- Leads coolant from the top of a chiller's case down into the tank, without letting any reach the electrics between them.
- Datum: the cover's top surface, on the filler axis; depths go down.
- Cover: 1 mm sheet with a 39 mm hole. It lifts off for service and takes the neck with it.
- Gasket: a sponge ring, 52 outside, 37 inside, 1 mm thick, on the cover; to be squeezed to 0.7.
- Tank socket: 37 mm bore, rim at depth 34.5, mouth widened to 38.4. The tank's lid is at depth 62.5. Cover and socket may be out of line by 1 mm.
- Cap: 54 mm across, with a plug 29.2 in diameter and 12 long whose O-ring suits a 30 mm bore. It seats 4 mm above the cover.
- Load: pulling the cap, about 20 N (estimate, to be tested).
- Water-glycol, -15 to 35 °C.
- Needed: 2,000 a year.

Cover and tank are not exactly in line, so the neck is fixed to the cover loosely and sealed to the tank by an O-ring. Its shank is 36.8 mm. In the 39 mm hole it can shift 1.1 mm any way, which takes up the 1 mm. The tapered tip, 35.2 mm at its end, and the socket's 38.4 mm mouth forgive 1.6 mm, but shift and misalignment can add up to 2.1. If the tip lands on the socket's rim as the cover comes down, move the flange by hand until it drops in.

The neck reaches to depth 52, which puts 17.5 mm of it in the socket. The O-ring groove is centred at depth 47, well inside. Its floor is 33.8 mm, so a 2 mm cord has 1.6 mm of room and is squeezed by 20 %.

Under the cover a 1.85 mm wide groove takes a circlip. This holds the neck when the cap is pulled and keeps the sponge squeezed under the 54 mm flange. The sponge lifts the neck until the groove's lower wall presses the circlip, 1.75 mm thick, against the cover's underside at depth 1. That wall therefore lies at depth 2.75, which holds the sponge at 0.7 mm, and the groove's 0.1 mm of play lies above the circlip, from depth 0.9. A groove that began at depth 1 would let the neck rise by that play and leave the sponge at 0.8 mm. The flange matches the cap. The 30 mm bore leaves a 3.4 mm wall, and 1.9 at the O-ring.

It is turned from acetal bar. Both grooves are simple cuts on a lathe but undercuts in a mould. Acetal resists glycol and conducts little cold to the cover.

The part in CadQuery (millimetres):

```python
"""Filler neck."""

import cadquery as cq

SKIN = 1
CAP_D = 54
CAP_T = 4
FILL_BORE = 30
SOCKET_BORE = 37
NECK_L = 52
NECK_LIFT = 0.7
CLIP_GROOVE = 35
CLIP_T = 1.75
CLIP_W = 1.85
GROOVE_W = 2.8
GROOVE_H = 1.6


def turned(*outline):
    """An outline of (r, z), revolved about z."""
    return cq.Workplane("XZ").polyline(outline).close().revolve(360, (0, 0, 0), (0, 1, 0))


def spigot(bore, length, play=0.1, depth=GROOVE_H):
    """The outline of a plug for that bore, from its tapered tip up, with an O-ring groove."""
    r, root, groove = bore / 2 - play, bore / 2 - depth, 5 - length
    return [(r - 0.8, -length), (r, 3 - length), (r, groove - GROOVE_W / 2), (root, groove - GROOVE_W / 2),
            (root, groove + GROOVE_W / 2), (r, groove + GROOVE_W / 2), (r, 0)]


r, bore, root = CAP_D / 2, FILL_BORE / 2, CLIP_GROOVE / 2
*plug, (shank, _) = spigot(SOCKET_BORE, NECK_L)
seat = -SKIN - CLIP_T  # the sponge pulls this wall up against the circlip
clip = [(shank, seat), (root, seat), (root, seat + CLIP_W), (shank, seat + CLIP_W)]

result = turned((bore, -NECK_L), *plug, *clip, (shank, NECK_LIFT), (r, NECK_LIFT), (r, CAP_T - 0.3), (r - 0.3, CAP_T),
                (bore + 0.7, CAP_T), (bore, CAP_T - 0.7))
```
